- Houses a 150 W, 10,000 rpm polishing spindle and its driver. Datum: spindle axis, top face z = 0.
- Lid: 70 mm across, 50 mm plug 4 deep, four M3 on a 60 mm circle at 45°.
- Stator: 50 mm across, z −27 to −13, windings 4 mm beyond.
- Lower bearing: 17 × 30 × 7, z −40 to −33; side load turns with the shaft.
- Fan and weight: 54.4 across, z −43 to −58.2; the fan sucks from above.
- Shroud: z −59, four M3 on a 63 mm circle at 45°.
- Driver: 38 × 9 × 24, hung on a side cover at y 17.5, which is held by three M3 at x 44, 64 and 44, z −6.5, −8 and −45.5. The motor's plug is 12.5 across corners.
- Supply socket: M16 × 1.5, facing +x, z −20.
- Button: M8 × 1, facing −y, x 55, z −33.
- Dust duct: two M3 at x 77, y ±13.7, z −44.6, on a face rising 9.5° outward.
- Air filters: two of foam, 4 thick, pushed from below into slots of 19 × 8 at x 59.5, y ±9.5.
- 30 W of heat, 30 K rise, dusty air. 1,000 a year.

Stator, lower bearing and lid must share one axis, and 30 W must get out. I mill the body from one 6061 block, which conducts heat well. The bores step down from the top: 50.05 mm for lid and stator, 47.6 round the windings, then the bearing's seat. All are cut in one set-up.

The turning load would make a loose outer ring creep, so the seat is 29.98 mm. Warming by 30 K takes back 30 × 0.000011 × 30 = 0.01 mm, half the press.

Air enters through the filters in two slots under the driver's box, passes the driver and a 14 mm hole that also lets the motor's plug through, and runs down four flutes beside the stator. The flutes leave 1.7 mm of wall behind the outside grooves, and lie between the lid's screws. The fan's chamber is 56 mm across, 0.8 mm clear all round, with nine vents.

The box's pocket opens to the side for the driver, with 4 mm left at its back and end.

CAD program (FreeCAD, mm):

```python
"""Head body. The origin is on the spindle's axis, 53 mm above the top face: z here is the brief's z less 53."""

import math
import FreeCAD as App
import Part
from FreeCAD import Vector

PITCH = {2: 0.4, 3: 0.5, 4: 0.7, 6: 1, 8: 1, 10: 1.5, 12: 1, 16: 1.5}  # M8, M12 and M16 are the fine threads of sockets and glands
LEAD = 0.4  # lead-in chamfer
BOND = 0.025  # glue line
HEAD_R, HEAD_TOP, HEAD_FOOT, FOOT_BEAD, LID_SCREW_R = 35, -53, -112, 1, 30
BOX_END, BOX_Y, BOX_ARC, BOX_FLOOR, BOX_KNEE, BOX_TOE = 87, (-19, 17.5), 173, -103, 45, -96
BOX_POCKET = (39, 83, -94, -65)
BOX_WALL = 4
BOX_SCREWS = ((44, -59.5), (64, -61), (44, -98.5))
RIB_GROOVES, RIB_R, RIB_LIFT, RIB_SPAN = (-13, -7, -1, 5, 11), 3.175 / 2, 0.3, (1.5, 19.5)
VENTS, VENT, VENT_Z, VENT_SIDES = (-13, 0, 13), (9, 5), -108, (90, 180, 270)
BODY_GROOVES, BODY_GROOVE, GROOVE_CUTTER = ((-69, 70, 290), (-90, 70, 150), (-90, 210, 290)), (5, 0.8), 25  # height, and the angles between which each runs
HEAD_SOCKET_Z, HEAD_BUTTON = -73, (55, -86)
SPINDLE_MOTOR, SPINDLE_STACK_Z = dict(stator=25, stack=14, coil=4, air_gap=17.5, rotor_bore=13), -80
LOW_BEARING_Z = -93
CHAMBER = (28, -95)
SEAT_PRESS = (0.016, 0.02)  # off the diameters of the upper bearing's seat, which is in the lid, and of the lower one's here, within N7; 0.008 and 0.01 are left in the warm head
FLUTES, FLUTE_D, FLUTE_FLOOR, AIR_SLOT, AIR_SLOT_R = (0, 90, 180, 270), 15, -91, (14, 7), 21.2
INLETS = ((59.5, -9.5), (59.5, 9.5))
INLET = (19, 8)
LEAD_WAY, SOCKET_THREAD = 14, (16, 8)  # the motor's plug, 12.5 across its corners, passes the first, and the supply's, 11.3, the second
SHROUD_SCREW_R = 31.5
SHROUD_SCREWS = (45, 135, 225, 315)
DUCT_SCREW_Y = 13.7
X, Y, Z = Vector(1, 0, 0), Vector(0, 1, 0), Vector(0, 0, 1)
DUCT_SEAT = App.Placement(Vector(BOX_END, 0, BOX_TOE), App.Rotation(Y, 180 - math.degrees(math.atan2(BOX_TOE - BOX_FLOOR, BOX_END - BOX_KNEE))))


def spaced(n, start=0):
    return [start + 360 * k / n for k in range(n)]


def axial(r, z, angles, way=1):
    """Places on a circle that look up or down."""
    return [App.Placement(Vector(), App.Rotation(Z, a)) * App.Placement(Vector(r, 0, z), App.Rotation(X, 90 - 90 * way)) for a in angles]


def polar(r, angle, z=0):
    a = math.radians(angle)
    return Vector(r * math.cos(a), r * math.sin(a), z)


def arc(start, middle, end):
    return Part.Arc(start, middle, end).toShape()


def line(start, end):
    return Part.LineSegment(start, end).toShape()


def bend(start, end, centre):
    """The shorter arc about a centre."""
    way = (start - centre) + (end - centre)
    way.normalize()
    return arc(start, centre + way * (start - centre).Length, end)


def turned(points):
    """Revolves an outline of (radius, z) about the z axis."""
    corners = [Vector(r, 0, z) for r, z in points]
    return Part.Face(Part.makePolygon(corners + corners[:1])).revolve(Vector(), Z, 360)


def cylinder(radius, z0, z1):
    return Part.makeCylinder(radius, z1 - z0, Vector(0, 0, z0))


def slot(length, width, height):
    """A slot along x, about the z axis, from z = 0 up."""
    r, c = width / 2, (length - width) / 2
    outline = Part.Wire([line(Vector(-c, -r, 0), Vector(c, -r, 0)),
                         arc(Vector(c, -r, 0), Vector(c + r, 0, 0), Vector(c, r, 0)),
                         line(Vector(c, r, 0), Vector(-c, r, 0)),
                         arc(Vector(-c, r, 0), Vector(-c - r, 0, 0), Vector(-c, -r, 0))])
    return Part.Face(outline).extrude(Vector(0, 0, height))


def cut_at(body, tool, places):
    for place in places:
        body = body.cut(tool.transformed(place.toMatrix()))
    return body


def pilot(kind, d, depth):
    """Diameter and full depth of the drill that goes first."""
    if kind == "tap":
        return round(d - PITCH[d], 1), depth + 3 * PITCH[d]
    return d, depth


def drilled(body, kind, d, depth, places, blind=False):
    """Kind: drill or tap; z of a place points out of the work; a blind hole ends in the drill's cone."""
    first, deep = pilot(kind, d, depth)
    outline = [(0, 0), (d / 2, 0), (d / 2, -depth)]
    if blind:
        if deep > depth:
            outline += [(first / 2, -depth), (first / 2, -deep)]
        outline.append((0, -deep - 0.3 * first))
    else:
        outline.append((0, -depth))
    return cut_at(body, turned(outline), places)


def head_plan():
    low, high = BOX_Y
    neck, corner = 10, 4
    reach = HEAD_R + neck
    low_centre = Vector(math.sqrt(reach ** 2 - (low - neck) ** 2), low - neck, 0)
    high_centre = Vector(math.sqrt(reach ** 2 - (high + neck) ** 2), high + neck, 0)
    low_round, high_round = low_centre * (HEAD_R / reach), high_centre * (HEAD_R / reach)
    low_flat, high_flat = Vector(low_centre.x, low, 0), Vector(high_centre.x, high, 0)
    x = BOX_END - corner
    return Part.Face(Part.Wire([
        arc(high_round, Vector(-HEAD_R, 0, 0), low_round),
        bend(low_round, low_flat, low_centre),
        line(low_flat, Vector(x, low, 0)),
        bend(Vector(x, low, 0), Vector(BOX_END, low + corner, 0), Vector(x, low + corner, 0)),
        line(Vector(BOX_END, low + corner, 0), Vector(BOX_END, high - corner, 0)),
        bend(Vector(BOX_END, high - corner, 0), Vector(x, high, 0), Vector(x, high - corner, 0)),
        line(Vector(x, high, 0), high_flat),
        bend(high_flat, high_round, high_centre)]))


def head_side():
    """The head from the side: the top of the driver's box falls in an arc, and its floor rises over the duct."""
    y = -HEAD_R - 1
    start = Vector(HEAD_R, y, HEAD_TOP)
    brow = Vector(BOX_END, y, HEAD_TOP - BOX_ARC + math.sqrt(BOX_ARC ** 2 - (BOX_END - HEAD_R) ** 2))
    rest = Part.makePolygon([brow, Vector(BOX_END, y, BOX_TOE), Vector(BOX_KNEE, y, BOX_FLOOR),
                             Vector(-HEAD_R - 1, y, BOX_FLOOR), Vector(-HEAD_R - 1, y, HEAD_TOP), start])
    return Part.Face(Part.Wire([bend(start, brow, Vector(HEAD_R, y, HEAD_TOP - BOX_ARC))] + rest.Edges))


def head_bores():
    """Radius and floor of each step, from the top: stator, end winding, bearing, shaft."""
    stator = SPINDLE_MOTOR["stator"]
    return [(stator + BOND, SPINDLE_STACK_Z), (stator - 1.2, LOW_BEARING_Z + 7), (15 - SEAT_PRESS[1] / 2, LOW_BEARING_Z), (13, CHAMBER[1])]


def head_mouths():
    """Radius and height of the lead-ins for the stator and the lower bearing."""
    (stator, _), (_, floor), (seat, _), _ = head_bores()
    return [(stator, HEAD_TOP), (seat, floor)]


def side_places(points, y):
    return [App.Placement(Vector(x, y, z), App.Rotation(X, math.copysign(90, -y))) for x, z in points]


def duct_screws():
    return [DUCT_SEAT * App.Placement(Vector(10, side * DUCT_SCREW_Y, 0), App.Rotation()) for side in (1, -1)]


def box_pocket():
    x0, x1, z0, z1 = BOX_POCKET
    y0 = BOX_Y[0] + BOX_WALL
    pocket = Part.makeBox(x1 - x0, BOX_Y[1] - y0, z1 - z0, Vector(x0, y0, z0))
    return pocket.makeFillet(7, [e for e in pocket.Edges if e.BoundBox.YLength > 1])


def body_groove(z, first, last):
    height, depth = BODY_GROOVE
    half = GROOVE_CUTTER / 2
    r = HEAD_R - depth + half
    inner, outer, middle = r - half, r + half, (first + last) / 2
    outline = Part.Wire([
        arc(polar(inner, first, z), polar(inner, middle, z), polar(inner, last, z)),
        arc(polar(inner, last, z), polar(r, last, z) + polar(half, last + 90), polar(outer, last, z)),
        arc(polar(outer, last, z), polar(outer, middle, z), polar(outer, first, z)),
        arc(polar(outer, first, z), polar(r, first, z) + polar(half, first - 90), polar(inner, first, z))])
    return Part.Face(outline).extrude(Vector(0, 0, height))


RIB_AXIS = Vector(HEAD_R, 0, HEAD_TOP - BOX_ARC)

plan = head_plan().translated(Vector(0, 0, HEAD_FOOT)).extrude(Vector(0, 0, HEAD_TOP - HEAD_FOOT))
part = plan.common(head_side().extrude(Vector(0, 2 * (HEAD_R + 1), 0)))
part = part.fuse(cylinder(HEAD_R, HEAD_FOOT, BOX_FLOOR)).removeSplitter()
part = part.fuse(cylinder(HEAD_R + FOOT_BEAD, HEAD_FOOT, HEAD_FOOT + FOOT_BEAD)).removeSplitter()

for radius, floor in head_bores():
    part = part.cut(cylinder(radius, floor, HEAD_TOP))
for radius, z in head_mouths():
    part = part.cut(Part.makeCone(radius, radius + 2 * LEAD, 2 * LEAD, Vector(0, 0, z - 2 * LEAD)))
part = part.cut(cylinder(CHAMBER[0], HEAD_FOOT, CHAMBER[1]))

flute = Part.makeCylinder(FLUTE_D / 2, HEAD_TOP - FLUTE_FLOOR)
part = cut_at(part, flute, axial(SPINDLE_MOTOR["stator"], FLUTE_FLOOR, FLUTES))
air_slot = slot(*AIR_SLOT, FLUTE_FLOOR + 1 - CHAMBER[1]).rotated(Vector(), Z, 90)
part = cut_at(part, air_slot, axial(AIR_SLOT_R, CHAMBER[1], FLUTES))

inlet = slot(*INLET, BOX_POCKET[2] + 1 - BOX_FLOOR)
for x, y in INLETS:
    part = part.cut(inlet.translated(Vector(x, y, BOX_FLOOR)))
part = part.cut(box_pocket())

vent = slot(*VENT, HEAD_R + 1)
outward = App.Rotation(Vector(1, 1, 1), 120)  # x to y, y to z, z to x
for side in VENT_SIDES:
    turn = App.Placement(Vector(), App.Rotation(Z, side))
    part = cut_at(part, vent, [turn * App.Placement(Vector(0, y, VENT_Z), outward) for y in VENTS])

for z, first, last in BODY_GROOVES:
    part = part.cut(body_groove(z, first, last))

tilt = math.radians(RIB_SPAN[0])
for y in RIB_GROOVES:
    r = BOX_ARC + RIB_LIFT
    start = RIB_AXIS + Vector(r * math.sin(tilt), y, r * math.cos(tilt))
    along = Vector(math.cos(tilt), 0, -math.sin(tilt))
    profile = Part.Face(Part.Wire([Part.Circle(start, along, RIB_R).toShape()]))
    part = part.cut(profile.revolve(RIB_AXIS, Y, RIB_SPAN[1] - RIB_SPAN[0]))
    part = part.cut(Part.makeSphere(RIB_R, start, along * -1, 0, 90, 360))

# lid screws
part = drilled(part, "tap", 3, 8, axial(LID_SCREW_R, HEAD_TOP, spaced(4, 45)), True)
# shroud screws
part = drilled(part, "tap", 3, 7, axial(SHROUD_SCREW_R, HEAD_FOOT, SHROUD_SCREWS, -1), True)
# cover screws
part = drilled(part, "tap", 3, 7.5, side_places(BOX_SCREWS, BOX_Y[1]), True)
# button
part = drilled(part, "tap", 8, 4, side_places([HEAD_BUTTON], BOX_Y[0]))
# duct screws
part = drilled(part, "tap", 3, 4.2, duct_screws())
# socket
part = drilled(part, "tap", SOCKET_THREAD[0], SOCKET_THREAD[1] + 0.5, [App.Placement(Vector(BOX_END, 0, HEAD_SOCKET_Z), App.Rotation(Y, 90))])
# lead way
part = drilled(part, "drill", LEAD_WAY, 17, [App.Placement(Vector(BOX_POCKET[0] + 5, 0, HEAD_SOCKET_Z), App.Rotation(Y, 90))], True)

result = part.removeSplitter()
Part.show(result)
```
